Please design the closed end of a wheel drive. It covers the holding brake and the encoder board, keeps spray out, and carries the signal sockets. 60 are needed a year.

Datum: the motor shield's rear face, on the shaft's axis. The shield is 122 mm across. Its spigot is 88 mm in diameter and 6 mm long, with an O-ring in a groove, and it has four M4 threads on a 108 mm circle, one of them straight above the axis. Behind it stands the brake, 84 mm in diameter. The board's screw heads end 59 mm behind the datum, and its plugs and leads need another 15 mm.

Three sealed sockets go in the end wall. Each screws into M16 × 1.5 and needs 8 mm of thread. Two stand in line with the board's plugs, at 13 mm to either side and 11 mm above the axis; the third, for the brake, may go where there is room. The whole drive is withdrawn through a 130 mm bore.

A round cup with a sealed mouth is a lathe job, and 60 a year don't justify a casting tool. I turn it from 6061-T6 bar and anodise it.

The 88 mm bore fits the spigot and leaves 2 mm round the brake. A 1 mm chamfer at its mouth leads the O-ring in. Inside, the cup is 76 mm deep, which leaves 17 mm behind the board's screws for plugs and leads. The end wall is 8 mm thick because the sockets need that much thread; the side wall needs only 4.

The flange is 122 mm across, like the shield, so it passes the 130 mm bore with 4 mm all round. It is 6 mm thick, with four 4.5 mm holes. On the 108 mm circle a 7 mm screw head stands 2.5 mm clear of the cup's wall. The third socket goes 24 mm below the axis, well away from the other two.

The part in FreeCAD (millimetres):

```python
"""Brake cover. The shield's rear face, the datum, lies at z = -258, and the cup reaches from there toward -z.
y points up, but places on a plane seen from below count y downward."""

import math
import FreeCAD as App
import Part
from FreeCAD import Vector


def sin(degrees):
    return math.sin(math.radians(degrees))


def cos(degrees):
    return math.cos(math.radians(degrees))


def ring_of(d, count):
    """Places on a pitch circle."""
    return [(d / 2 * cos(k * 360 / count), d / 2 * sin(k * 360 / count)) for k in range(count)]


def turned(*corners):
    """The half section of a round piece, from corners (diameter, z) or (diameter, z, chamfer)."""
    points = []
    for k, (d, z, *broken) in enumerate(corners):
        here = Vector(d / 2, 0, z)
        beside = [Vector(c[0] / 2, 0, c[1]) for c in (corners[k - 1], corners[(k + 1) % len(corners)])]
        points += [here + (b - here).normalize() * broken[0] for b in beside] if broken else [here]
    return Part.Face(Part.makePolygon(points + [points[0]]))


def drills(at, d, z, depth):
    """Drills that go up through a wall, from its underside at z."""
    return [Part.makeCylinder(d / 2, depth + 2, Vector(x, -y, z - 1)) for x, y in at]


MOTOR_Z = -130
SHIELD_D = 122
SHIELD_T = 12
TIE_PCD = 108
CASE_L = 104
CASE_Z = MOTOR_Z - SHIELD_T
BACK_Z = CASE_Z - CASE_L
COVER_Z, COVER_BORE, COVER_L = BACK_Z - SHIELD_T, 88, 84
COVER_HOLES = drills(ring_of(TIE_PCD, 4), 4.5, COVER_Z - 6, 6)
COVER_SOCKETS = {"angle": (-13, -11), "speed": (13, -11), "brake": (0, 24)}
SOCKET_TAPS = drills(COVER_SOCKETS.values(), 16, COVER_Z - COVER_L, 8)  # M16 x 1.5


def brake_cover():
    back = COVER_Z - COVER_L
    return turned(
        (0, back),
        (COVER_BORE + 8, back, 2),
        (COVER_BORE + 8, COVER_Z - 6),
        (SHIELD_D, COVER_Z - 6, 0.5),
        (SHIELD_D, COVER_Z, 0.5),
        (COVER_BORE, COVER_Z, 1),
        (COVER_BORE, back + 8),
        (0, back + 8),
    )


p = brake_cover().revolve(Vector(0, 0, 0), Vector(0, 0, 1), 360)

result = p.cut(COVER_HOLES + SOCKET_TAPS)
Part.show(result)
```
